- Takes the drive from a plugged-in motor shaft and carries an overhung pinion, in a gearbox with an oil bath.
- All positions are from the motor's flange face.
- Motor shaft: 28 x 60, key 8 x 7 x 50. It must not push on the bearings, and oil must stay in when the motor is off.
- Seal: 52 mm lip, between 10.5 and 18.5.
- Bearings: 55 bore x 18 wide from 27; 40 bore x 23 wide from 76.
- Pinion: bore 28, from 112.5 to 142.5, key 8 x 7 x 25, to be held endways. Nothing may reach past 154.
- Peak torque 65 Nm; 2.5 kN across and 0.7 kN along at the pinion; 1,400 rpm both ways.
- Yearly need: 1,500.

The motor's shaft goes inside this one, so the front end is large and hollow and the rear end small and solid. It is turned from C45, which also takes induction hardening: the seal's track gets 52 HRC.

- **Bore:** blind, so no oil can reach the motor. It ends 71 mm from the flange face, 11 mm beyond the motor shaft's tip. The last 4 mm open out to 36 mm, where the slotting tool for the keyway runs out.
- **Front:** the 52 mm track is smaller than the 55 mm bearing, which slides over it without scratching. Under the lip, about 8.7 mm of wall is left over the keyway.
- **Middle:** a 62 mm collar stops the front bearing and a 50 mm shoulder the rear one.
- **Rear:** the pinion sits on 28 mm against a 36 mm shoulder, with a circlip groove behind it. Torsion there is 65,000/4,310 = 15 MPa, before the keyseat raises it.

The model, in CadQuery:

```python
"""Input shaft. z = 0 is its front end, 9 mm in from the motor's flange face; z runs toward the pinion."""

import math
import cadquery as cq

GASKET_GAP = 0.5
SEAT_FIT, WHEEL_FIT = 0.01, 0.03  # k6 under bearings, whose bores run 0 to 0.01 small; p6 under the pinion
KEY_FIT = 0.03
IN_SEAL = (52, 72, 8)
PINION_1 = (2, 27, 30, -1, 0)
MESH_1 = 18
MOTOR_KEY = (8, 7, 50, 4, 3.3)
PINION_KEY = (8, 7, 25, 4, 3.3)
COVER_L = 109
JOINT = COVER_L + GASKET_GAP
INPUT_Z = 9 - JOINT
INPUT_STEPS = [(IN_SEAL[0], 18, True), (55 + SEAT_FIT, 18, True), (62, 10, False), (50, 21, False), (40 + SEAT_FIT, 23, True), (36, 13.5, False), (28 + WHEEL_FIT, 35, True)]
CHAMFER, ROOT_R = 1, 0.8
CENTRE_DEPTH = 4
MOTOR_BORE, MOTOR_BORE_L, KEYWAY_RELIEF = 28.03, 58, (36, 4)  # keyed hub 28, F7 for a motor shaft j6
PINION_GROOVE = (26.6, 1.6)  # DIN 471
PINION_Z = MESH_1 - PINION_1[2] / 2
INPUT_KEYS = [(PINION_KEY, 28, MESH_1 - INPUT_Z)]  # key, seat diameter, middle


def turned(points):
    """A body of revolution from (radius, z) points."""
    return cq.Workplane("XZ").polyline(points).close().revolve(360, (0, 0, 0), (0, 1, 0))


def shaft_profile(steps, stock=0):
    """Outside of a stepped shaft as (radius, z) points, with a chamfer on the outer corner of each step, which takes all of a low one; stock is added to the ground seats."""
    points, z = [], 0
    for before, (d, length, ground), after in zip([(0,)] + steps, steps, steps[1:] + [(0,)]):
        r = d / 2 + stock * ground
        first, last = (rise if rise < CHAMFER else stock * ground + (CHAMFER if rise > 4 else CHAMFER / 2) for rise in ((d - before[0]) / 2, (d - after[0]) / 2))
        points += [(r - first, z), (r, z + first)] if before[0] < d else [(r, z)]
        z += length
        points += [(r, z - last), (r - last, z)] if after[0] < d else [(r, z)]
    return list(dict.fromkeys((round(r, 3), z) for r, z in points))


def centre_hole(z, depth=CENTRE_DEPTH):
    return turned([(0, z), (depth * math.tan(math.radians(30)), z), (0, z - depth)])


def shaft(steps, keys):
    points = shaft_profile(steps)
    roots = [(r, z) for (r, z), (r0, _), (r1, _) in zip(points[1:], points, points[2:]) if r <= min(r0, r1)]
    body = (
        turned([(0, 0), *points, (0, points[-1][1])])
        .edges("%CIRCLE")
        .filter(lambda e: any(abs(e.radius() - r) < 1e-3 and abs(e.Center().z - z) < 1e-3 for r, z in roots))
        .fillet(ROOT_R)
    )
    for (width, _, length, depth, _), d, z in keys:
        keyway = (
            cq.Workplane("YZ", origin=(d / 2 - depth, 0, z))
            .slot2D(length - KEY_FIT, width - KEY_FIT, 90)
            .extrude(depth + 1)
        )
        body = body.cut(keyway)
    return body


r, end = MOTOR_BORE / 2, MOTOR_BORE_L + KEYWAY_RELIEF[1]
bore = turned([(0, 0), (r + CHAMFER / 2, 0), (r, CHAMFER / 2), (r, MOTOR_BORE_L), (KEYWAY_RELIEF[0] / 2, MOTOR_BORE_L), (KEYWAY_RELIEF[0] / 2, end), (0, end)])
motor_keyway = cq.Workplane("XY").box(r + MOTOR_KEY[4], MOTOR_KEY[0], MOTOR_BORE_L + 1, centered=(False, True, False))
groove = (
    cq.Workplane("XY", origin=(0, 0, PINION_Z + PINION_1[2] - INPUT_Z))
    .circle(INPUT_STEPS[-1][0])
    .circle(PINION_GROOVE[0] / 2)
    .extrude(PINION_GROOVE[1])
)

result = (
    shaft(INPUT_STEPS, INPUT_KEYS)
    .cut(bore)
    .cut(motor_keyway)
    .cut(groove)
    .cut(centre_hole(sum(step[1] for step in INPUT_STEPS)))
)
```
